- Needed: 600 a year, for a telescopic pole used outdoors with gloves on.
- Job: squeezes a slit collar onto the tube that slides in it, and releases it again, by hand and without tools.
- Datum: the collar's front end.
- Collar nose: 37 mm outside, four fingers, slit for 26 mm from the datum.
- Behind that the collar steps up to 48 mm. In front, the next collar touches the datum when the pole is closed. All of the band's width must lie between.
- The clamped tube must hold 500 N along the pole.

Holding 500 N at a friction of 0.15 needs a band tension of about 500 / (2π × 0.15) = 530 N. An M5 screw gives that at roughly 0.5 N m, which fingers can apply to a knurled head. So one M5 screw closes the band.

The ring is 16 mm wide with a wall of about 3.5 mm, bored 37.04 mm to slip over the nose. A 2 mm slit runs out through a lug, 22 mm thick. One half is drilled 5.5 mm and the other tapped M5. The screw sits 25.5 mm from the pole's axis, close to the ring, so that its pull goes into the band and bends the lug little.

I mill it from 6061-T6 plate. The corners between ring and lug have a 4.5 mm radius, which suits the cutter and eases the stress where the lug pulls. Boring comes before slitting, while the ring is still stiff.

The part in FreeCAD (millimetres):

```python
"""Middle band. z runs forward along the pole: z = 0 is the band's rear face, and its front face, z = 16, is flush with the collar's front end."""

import math
import FreeCAD as App
import Part
from FreeCAD import Vector

CLEAR = {2.5: 2.7, 3: 3.4, 4: 4.5, 5: 5.5, 6: 6.6, 8: 9}  # clearance holes
RUN = 0.04
LEAD = 0.5
SLIT = 2
RING_BLEND = 4.5
MAIN, MID, TIP = (45, 41), (39, 35), (33, 29)  # carbon tubes outside and inside
NOSE_WALL = 2
BAND_W, BAND_WALL, BAND_SCREW, BAND_LUG, LUG_W = 16, 3.5, 7, 16, 22
NECK_SPIGOT = 28.8
Y = Vector(0, 1, 0)


def upright_edges(shape, x):
    """The straight edges along z at this x, on the lug's two sides."""
    return [
        e for e in shape.Edges
        if e.BoundBox.ZLength > BAND_W - 0.01
        and e.BoundBox.XLength < 0.01
        and e.BoundBox.YLength < 0.01
        and abs(e.CenterOfMass.x - x) < 0.01
        and abs(abs(e.CenterOfMass.y) - LUG_W / 2) < 0.01
    ]


COLLARS = [(MAIN[0], MID[0]), (MID[0], TIP[0]), (TIP[0], NECK_SPIGOT)]  # what each sits on, and what it grips
grips = COLLARS[1][1]

nose = grips / 2 + NOSE_WALL
outer = nose + BAND_WALL
lug_end = -nose - BAND_LUG

lug = Part.makeBox(-lug_end, LUG_W, BAND_W, Vector(lug_end, -LUG_W / 2, 0))
lug = lug.makeFillet(3, upright_edges(lug, lug_end))
band = Part.makeCylinder(outer, BAND_W).fuse(lug).removeSplitter()

# Rounds the inside corners between ring and lug, as the cutter leaves them.
corner_x = -math.sqrt(outer ** 2 - (LUG_W / 2) ** 2)
band = band.makeFillet(RING_BLEND, upright_edges(band, corner_x))

bore = nose + RUN / 2
band = band.cut(Part.makeCylinder(bore, BAND_W))
band = band.cut(Part.makeCone(bore + LEAD, bore, LEAD))
band = band.cut(Part.makeBox(2 * grips, SLIT, BAND_W, Vector(-2 * grips, -SLIT / 2, 0)))

screw = Vector(-nose - BAND_SCREW, 0, BAND_W / 2)
band = band.cut(Part.makeCylinder(CLEAR[5] / 2, LUG_W, screw, Y))
band = band.cut(Part.makeCylinder(5 / 2, LUG_W, screw, -Y))

result = band.removeSplitter()
Part.show(result)
```
